A small hook holds up a drone's folding arm, and this pin is the hook's pivot. It must also let a fitter take up tolerances and wear. Datum: the hook's mid-plane, y = 0.

- The hook is 7 mm thick with a 5 mm bore, in a gap from y -3.7 to +3.7.
- The walls beside it reach to y ±12. Their bores share one axis: 6 mm on the +y side, 4 mm on the -y side.
- That axis lies 0.4 mm from the hook's nominal pivot, square to its pull.
- The hook must shift 0.4 mm either way along its pull, then stay put under vibration.
- Pull: 177 N.
- Outside each wall there is a pocket 4.5 mm deep. An M3 lock nut fits in the -y one.
- Outdoors, 1,200 a year.

An eccentric gives the adjustment with no extra part: the middle journal is offset 0.4 mm, so a quarter turn either way moves the hook by that amount.

The three journals are 5.96, 4.96 and 3.96 mm. Even with its offset, each lies within the outline of the one before it: 2.48 + 0.4 = 2.88 mm against a radius of 2.98. So the pin slides in from one side. The eccentric is 7.4 mm long and stops 0.1 mm short of the far wall.

An 8 mm head, 2 mm high, seats on one pocket floor, and an M3 tail takes the lock nut on the other. The slot in the head points along the throw, but looks the same after half a turn: it can't tell a hook drawn in 0.4 mm from one let out 0.4 mm. The head as drawn lacks a mark for this, and needs a punched dot beside the slot's end on the eccentric's side.

It is turned from 303 stainless, which cuts freely and resists weather. Strength is no issue: half of 177 N on the 3.96 mm journal is 7 MPa in shear.

CAD program (CadQuery, mm):

```python
"""Latch pin. An eccentric bolt: a quarter turn either way draws the hook in or lets it out, and its nut locks the setting. The slot points along the throw.
The pin lies along z, which is the brief's y: z = 0 is the head's seat, at y +12, and +z points to +y."""

import cadquery as cq

LEAD_IN, PIN_LEAD_IN = 0.5, 0.3
BLOCK_W = 33
POCKET_DEPTH = 4.5
DRIVER_SLOT = (1, 0.8)
LATCH_GAP = 7.4
LATCH_PIN_STEPS, ECCENTRIC, LATCH_PIN_PLAY = (6, 5, 4), 0.4, 0.04  # near journal, eccentric, far journal
LATCH_PIN_HEAD = (8, 2)
LATCH_PIN_L = 29
LATCH_PIN_TAIL = 7
LATCH_PIN_SEAT = BLOCK_W / 2 - POCKET_DEPTH


def slotted_head(d, high):
    slot_w, slot_depth = DRIVER_SLOT
    return (
        cq.Workplane("XY")
        .circle(d / 2)
        .extrude(high)
        .faces(">Z")
        .chamfer(LEAD_IN)
        .faces(">Z")
        .workplane(origin=(0, 0, high))
        .rect(2 * d, slot_w)
        .cutBlind(-slot_depth)
    )


def latch_pin_shoulders():
    """How far below the head the eccentric begins and ends."""
    return LATCH_PIN_SEAT - LATCH_GAP / 2 - 0.1, LATCH_PIN_SEAT + LATCH_GAP / 2 - 0.1


(near, middle, far), (first, second) = [(d - LATCH_PIN_PLAY) / 2 for d in LATCH_PIN_STEPS], latch_pin_shoulders()
tail, c = LATCH_PIN_TAIL - LATCH_PIN_L, PIN_LEAD_IN

shank = (
    cq.Workplane("XZ")
    .polyline([(0, 0), (near, 0), (near, -first), (far, -first), (far, tail + c), (far - c, tail),
               (1.5, tail), (1.5, c - LATCH_PIN_L), (1.5 - c, -LATCH_PIN_L), (0, -LATCH_PIN_L)])
    .close()
    .revolve(360, (0, 0), (0, 1))
)
eccentric = cq.Workplane("XY", origin=(ECCENTRIC, 0, -second)).circle(middle).extrude(second - first)

result = slotted_head(*LATCH_PIN_HEAD).union(shank).union(eccentric)
```
